- Holds the video antenna at a racing quadcopter's tail, and a small receiver.
- Datum: midway between the two rear standoffs, level with their tops; x right, y forward, z up.
- Standoffs at x = ±12.5: 5 mm across and diamond-knurled, necked to 4.3 mm over the top 1.5 mm. A 2 mm plate lies on them, with a notch of 10.3 mm radius centred at y = -6.1.
- Antenna: 12.6 mm across, 11 mm long, 3.6 mm stem with a thin cable. Top centre at y = -12.6, z = 10.7, leaning 46 degrees back. It must come out without pulling the cable.
- Capacitor below: 10 mm across, lying along y at z = -11.6, from y = 0.9 to -15.1. It moves with its soft-mounted board.
- Receiver 10 x 10 x 3 mm, taped on facing forward.
- Accelerations of 11 g; crashes.
- 400 a year.

The cup leans at 46 degrees above a hollow and two upright bores, which would need a mould with several slides. At 400 a year it is sintered in PA12.

PA12 hardly stretches, so nothing grips all round. Each 7.5 mm collar has a 0.8 mm slit and one reamed ring of 4.9 mm that springs on the standoff. Its lid rests on the shoulder below the neck and is trapped by the plate. In the cup three short ribs on a 12.5 mm circle hold the antenna, and the wall gives between them. The grip is to be tested.

A 3 mm hole passes the cable. Beside it a 2.2 mm hole lets a pin push the antenna out by its case. This hole opens right above the capacitor, so the pin goes in only once the plate is off, the cable unplugged and the mount lifted from its standoffs. A bridge joins the collars, fills the plate's notch with 0.3 mm play against twisting, and gives the receiver a flat front face. The underside is hollowed 1 mm clear of the capacitor, so that it can move with its board. With a square corner, the hollow's front top edge would come within 0.15 mm of the cable's hole, too thin a wall to sinter. That inner corner is therefore filled with a 1 mm bevel, which leaves a wall of 0.85 mm and stays 0.95 mm clear of the capacitor's rounded end.

The part in build123d (millimetres):

```python
"""Antenna mount. Two collars on the rear standoffs, a bridge that fills the top plate's notch, the antenna's cup and a hollow over the capacitor.
The origin is the craft's: the brief's datum lies at (0, -24.5, 45), with the axes the same way."""

from math import acos, atan2, cos, dist, radians, sin
from build123d import *

POST_X, POST_Y = 12.5, 24.5
PRESS_FLANGE_T = 1
THIN_NUT_T = 1.5
ARM_T = 5
PLATE_T = 2
TOP_LOBE = 3.6
TOP_TAIL_R = 10.3
POST_D = 5
POST_L = 22
NECK_D = 4.3
NECK_L = 1.5
Z_ARM = 15
Z_MIDDLE = Z_ARM + ARM_T
Z_DECK = Z_MIDDLE + PLATE_T
Z_POST = Z_DECK + PRESS_FLANGE_T
Z_TOP = Z_POST + POST_L
GROMMET_LIP = 1.5
Z_ESC = Z_DECK + THIN_NUT_T + GROMMET_LIP
CAP_D = 10
CAP_L = 16
CAP_END = -39.6
CAP_RISE = 8.4
Z_CAP = Z_ESC + CAP_RISE
SLEEVE_D = 7.2
MOUNT_PLAY = 0.2
LID_HOLE = NECK_D + 0.1  # each sleeve's lid is shut in between the standoff's shoulder and the top plate
SLEEVE_BORE = 4.9
GRIP_LAND = 1.6
SLIT_W = 0.8
ANTENNA_LEAN, ANTENNA_Y, ANTENNA_Z = 46, -37.1, Z_ARM + 40.7
ANTENNA_D, ANTENNA_L, ANTENNA_PROUD, ANTENNA_STEM = 12.6, 11, 0.7, (3.6, 4)
CUP_MOUTH, CUP_D, CUP_L, CUP_R = 14.6, 15.8, 14.5, 4
CUP_BORE, CUP_GRIP_L, RIBS, RIB_ARC = 12.5, 4, 3, 30
COAX_WAY, PUSH_HOLE, PUSH_HOLE_AT = 3, 2.2, 4.5  # a pin through the second hole pushes the antenna out by its case
COLLAR_L, BRIDGE_Y, PLINTH_W, PLINTH_END, NOTCH_PLAY = 7.5, (-26, -21), 11, -33, 0.3
COLLAR_SLIT, SADDLE_GAP = 120, 1  # the capacitor floats with its board, clear of the mount
SADDLE_BEVEL = 1  # fills the hollow's front corner, which would leave too thin a wall beside the cable's hole
DOWN = (Align.CENTER, Align.CENTER, Align.MAX)


def hollow(a, b, radius):
    """The hollow arc, outside an anticlockwise outline, that touches the lobes a and b (x, y, r)."""
    span, ra, rb = dist(a[:2], b[:2]), a[2] + radius, b[2] + radius
    turn = atan2(b[1] - a[1], b[0] - a[0]) - acos((ra * ra + span * span - rb * rb) / (2 * ra * span))
    return (a[0] + ra * cos(turn), a[1] + ra * sin(turn), -radius)


def turned(profile):
    """The face of a turned piece from its (radius, height) corners, ready to revolve about z."""
    return Face(Wire.make_polygon([(r, 0, z) for r, z in profile]))


ANTENNA_PLANE = Plane(origin=(0, ANTENNA_Y, ANTENNA_Z), x_dir=(1, 0, 0), z_dir=(0, -sin(radians(ANTENNA_LEAN)), cos(radians(ANTENNA_LEAN))))


def post_room(length, slit):
    """A standoff's room in a sleeve, down from z = 0: the lid's hole, a sliding bore, a gripping ring with its lead-in, and a slit at this angle."""
    tight, free, ramp = SLEEVE_BORE / 2, POST_D / 2 + MOUNT_PLAY, GRIP_LAND / 2
    with BuildPart() as room:
        revolve(turned([(0, 0), (LID_HOLE / 2, 0), (LID_HOLE / 2, -NECK_L), (free, -NECK_L), (free, GRIP_LAND + 2 * ramp - length),
                        (tight, GRIP_LAND + ramp - length), (tight, ramp - length), (free, -length), (0, -length)]), Axis.Z)
        with Locations(Rot(Z=slit) * Pos(Z=-length)):
            Box(POST_D, SLIT_W, length, align=(Align.MIN, Align.CENTER, Align.MIN))
    return room.part


def post_rooms(y, length, slit):
    return [Pos(i * POST_X, y, Z_TOP) * post_room(length, 90 + i * (slit - 90)) for i in (1, -1)]


def antenna_room():
    """The antenna's seat, down from z = 0. Three ribs with a lead-in grip it, and the cup's wall gives between them."""
    tight, free, ramp, deep = CUP_BORE / 2, ANTENNA_D / 2 + MOUNT_PLAY, GRIP_LAND / 2, ANTENNA_L - ANTENNA_PROUD
    with BuildPart() as rib:
        revolve(turned([(free, 0), (tight, -ramp), (tight, -CUP_GRIP_L), (free, -CUP_GRIP_L - ramp)]), Axis.Z, RIB_ARC)
    with BuildPart() as room:
        Cylinder(free, deep, align=DOWN)
        with PolarLocations(0, RIBS, start_angle=90 - RIB_ARC / 2):
            add(rib.part, mode=Mode.SUBTRACT)
        Cylinder(ANTENNA_STEM[0] / 2 + NOTCH_PLAY, deep + ANTENNA_STEM[1] + NOTCH_PLAY, align=DOWN)
        Cylinder(COAX_WAY / 2, 2 * CUP_L, align=DOWN)
        with Locations((0, -PUSH_HOLE_AT)):
            Cylinder(PUSH_HOLE / 2, 2 * CUP_L, align=DOWN)
    return room.part


foot, rim = Z_TOP - COLLAR_L, ANTENNA_PLANE.offset(-ANTENNA_PROUD)
bores, seat = post_rooms(-POST_Y, COLLAR_L, COLLAR_SLIT), antenna_room()
notch = hollow((-POST_X, -POST_Y, TOP_LOBE), (POST_X, -POST_Y, TOP_LOBE), TOP_TAIL_R)
with BuildPart() as cup:
    with Locations(rim):
        Cone(CUP_D / 2, CUP_MOUTH / 2, CUP_L, align=DOWN)
    fillet(cup.faces().sort_by(Axis.Z)[0].edges(), CUP_R)
with BuildPart() as saddle:
    with BuildSketch(Plane.XZ.offset(-CAP_END)):
        with Locations((0, Z_CAP)):
            Circle(CAP_D / 2 + SADDLE_GAP)
    extrude(amount=-CAP_L - SADDLE_GAP)
    chamfer(saddle.edges().sort_by(Axis.Y)[-1], SADDLE_BEVEL)
with BuildPart() as mount:
    with BuildSketch(Plane.XY.offset(foot)):
        with Locations((POST_X, -POST_Y), (-POST_X, -POST_Y)):
            Circle(SLEEVE_D / 2)
        with Locations((0, sum(BRIDGE_Y) / 2)):
            Rectangle(2 * POST_X, BRIDGE_Y[1] - BRIDGE_Y[0])
    extrude(amount=COLLAR_L)
    with BuildSketch(Plane.XY.offset(Z_TOP)):
        with Locations(notch[:2]):
            Circle(TOP_TAIL_R - NOTCH_PLAY)
        with Locations((0, sum(BRIDGE_Y) / 2)):
            Rectangle(2 * POST_X, BRIDGE_Y[1] - BRIDGE_Y[0], mode=Mode.INTERSECT)
    extrude(amount=PLATE_T)
    with BuildSketch(Plane.XY.offset(foot)):
        with Locations((0, (PLINTH_END + BRIDGE_Y[1]) / 2)):
            RectangleRounded(PLINTH_W, BRIDGE_Y[1] - PLINTH_END, CUP_R)
    extrude(amount=COLLAR_L + PLATE_T)
    add(cup.part)
    with Locations(rim):
        add(seat, mode=Mode.SUBTRACT)
    add(saddle.part, mode=Mode.SUBTRACT)
    add(bores, mode=Mode.SUBTRACT)

result = mount.part
```
